An energy chain lies along the deck of a gantry's bridge and feeds a trolley. It needs a guide so that it cannot wander or fall off.

- The chain is 93 mm wide and 35 mm high. Its upper run slides on the lower one. Beyond the chain's fixed end, where there is no lower run, it slides on 3 mm aluminium sheets as wide as the guide inside. They are welded between the guide's sides with their tops 38 mm above the deck, level with the lower run.
- The deck is 3 mm aluminium 5052 in separate panels with gaps for heat. The guide comes in four lengths at 2,780 mm pitch, one to a panel, and is welded down.
- In one of the four, the chain's fixed end is bolted through guide and deck by two M5 screws, 70 mm apart across the chain and 85 mm from the guide's end.
- The chain passes over the joints between lengths.
- Rain, sun, -10 to 45 °C.

Two chain runs on top of each other are 70 mm high, so the guide is a U with 80 mm sides. It is 98 mm wide inside, which leaves 2.5 mm each side of the chain: free to slide, but not to climb over itself.

It is folded from 3 mm aluminium 5052, the deck's own alloy and thickness. The two weld together readily and grow alike in heat, which steel on aluminium would not. Laser and press brake make it with two bends of 5 mm inner radius and no tooling of its own.

Each length is 2,770 mm, so 10 mm stays open to the next one. The panels can move in heat without their trays touching, and the gap is short enough for the chain to slide over. The two 5.5 mm holes for the chain's fixed end are cut in every tray, so all four are the same part.

The model, in build123d:

```python
"""Chain tray: its length lies along y about the middle, its underside on z = 0. The holes at y = -1300 are thus 85 from its end."""

from build123d import *

def both(*sizes):
    return [side * size for size in sizes for side in (-1, 1)]


CLEAR = {3: 3.4, 4: 4.5, 5: 5.5, 6: 6.6, 8: 9, 10: 11, 12: 13.5, 16: 17.5, 20: 22}
TRAY_L = 2770
TRAY_END_X = -1300
CHAIN_W = 93
TROUGH_T, TROUGH_H, TROUGH_PLAY, CHANNEL_BEND = 3, 80, 5, 5  # sheet thickness, height of the sides, the chain's whole play across, inner bend radius
TROUGH_INSIDE = CHAIN_W + TROUGH_PLAY
CHAIN_END_SCREW_Y = 35
Z = Vector(0, 0, 1)
HIGH = (Align.CENTER, Align.CENTER, Align.MAX)


def folded(points, t, r, length, plane=Plane.XZ):
    """Sheet of thickness t that lies left of the line through the points, bent at inner radius r, and drawn both ways from the plane."""
    line = [Vector(*p) for p in points]
    ways = [(b - a).normalized() for a, b in zip(line, line[1:])]
    normals = [Z.cross(way) for way in ways]
    other = [p + (a + b) * t / (1 + a.dot(b)) for p, a, b in zip(line, normals[:1] + normals, normals + normals[-1:])]
    with BuildPart() as sheet:
        with BuildSketch(plane) as section:
            Polygon(*(other + line[::-1])[::-1], align=None)
            for k in range(1, len(line) - 1):
                outer, inner = (line[k], other[k]) if ways[k - 1].cross(ways[k]).Z > 0 else (other[k], line[k])
                fillet(section.vertices().sort_by_distance(outer)[0], r + t)
                fillet(section.vertices().sort_by_distance(inner)[0], r)
        extrude(amount=length / 2, both=True)
    return sheet.part


def holes(d, depth, places):
    """Holes in the part at hand, from each place down its own z."""
    with Locations(*places):
        Cylinder(d / 2, depth, align=HIGH, mode=Mode.SUBTRACT)


def channel(length):
    """Guides a gliding energy chain."""
    x = TROUGH_INSIDE / 2 + TROUGH_T
    return folded([(-x, TROUGH_H), (-x, 0), (x, 0), (x, TROUGH_H)], TROUGH_T, CHANNEL_BEND, length)


with BuildPart() as tray:
    add(channel(TRAY_L))
    holes(CLEAR[5], TROUGH_T, [(x, TRAY_END_X, TROUGH_T) for x in both(CHAIN_END_SCREW_Y)])

result = tray.part
```
